A snare drum lies in a basket of three steel arms, and each arm needs a soft end: 30,000 a year. The arm finishes in an upright blade 12 mm wide, 4 mm thick and 36 mm tall, rising from a level top edge that runs 28 mm inward. The drum's chromed lower hoop stands on that level edge by a rounded bead, which is about 9 mm further in than the hoop's widest part. The widest part begins about 19 mm above the bead and is 4 mm inward of the blade. The arms close and pinch the hoop there. At the same height the hoop has eight ears, which stand 13 mm further out. The drum is turned so that they miss the blades, but the nearest ear is centred only 22 mm to one side of a blade's middle, and its root flares toward the blade. Expect 100 N downward on one arm. No metal may touch the hoop, and the drum must not creep while it is played.

Rubber protects the chrome and grips it, and it can be moulded round a blade that leaves the slot. No fastener is needed: the slot is 3% under the arm's size, 11.6 × 3.9 mm, and takes the full 36 mm.

In side view the tip is an L. Its shelf is 4 mm thick and reaches 22 mm inward from the blade, so the bead rests well inside its edge. Its upright wall is also 4 mm thick, which just fills the gap to the hoop's widest part, and the arms pinch through it.

The tip is 42 mm high, which leaves 6 mm of rubber over the blade's end. The top corners are rounded to 6 and 8 mm so that the drum slides in past them. At 18 mm wide, it has about 7 mm of rubber on each flat side of the blade. On one arm, a square inner corner on the wall would run about 3 mm into the flared root of the nearest ear. The wall's two upright inner edges are therefore bevelled by 6 mm from the shelf to the top, which clears the ear and leaves a flat 6 mm wide in front of the 4 mm blade.

The model, in CadQuery:

```python
"""Basket tip."""

import cadquery as cq

GRIP = 0.97  # the slot's size as a share of the blade's, so that the rubber grips
EAR_T = 4
TIP_PAD = 4
BEVEL = 6  # off the wall's upright inner edges, to clear the flared roots of the hoop's ears

UPRIGHT_W = 12
UPRIGHT_H = 36

tip = (
    cq.Workplane("XZ")
    .polyline([(-22, 0), (16, 0), (16, 42), (-TIP_PAD, 42), (-TIP_PAD, TIP_PAD), (-22, TIP_PAD)])
    .close()
    .extrude(9, both=True)
)
tip = tip.edges("|Y").edges(">Z").edges(">X").fillet(8)
tip = tip.edges("|Y").edges(">Z").edges("<X").fillet(6)

# The bevels start at the shelf, which keeps its full width; each cutter stands 1 mm proud of the wall
for side in (1, -1):
    corner = (
        cq.Workplane("XY")
        .polyline([(-TIP_PAD - 1, side * (8 - BEVEL)), (BEVEL - TIP_PAD + 1, side * 10), (-TIP_PAD - 1, side * 10)])
        .close()
        .extrude(40)
        .translate((0, 0, TIP_PAD))
    )
    tip = tip.cut(corner)

upright = (
    cq.Workplane("XY")
    .box(GRIP * UPRIGHT_W, GRIP * EAR_T, UPRIGHT_H, centered=(True, True, False))
    .translate((UPRIGHT_W / 2, 0, 0))
)

result = tip.cut(upright)
```
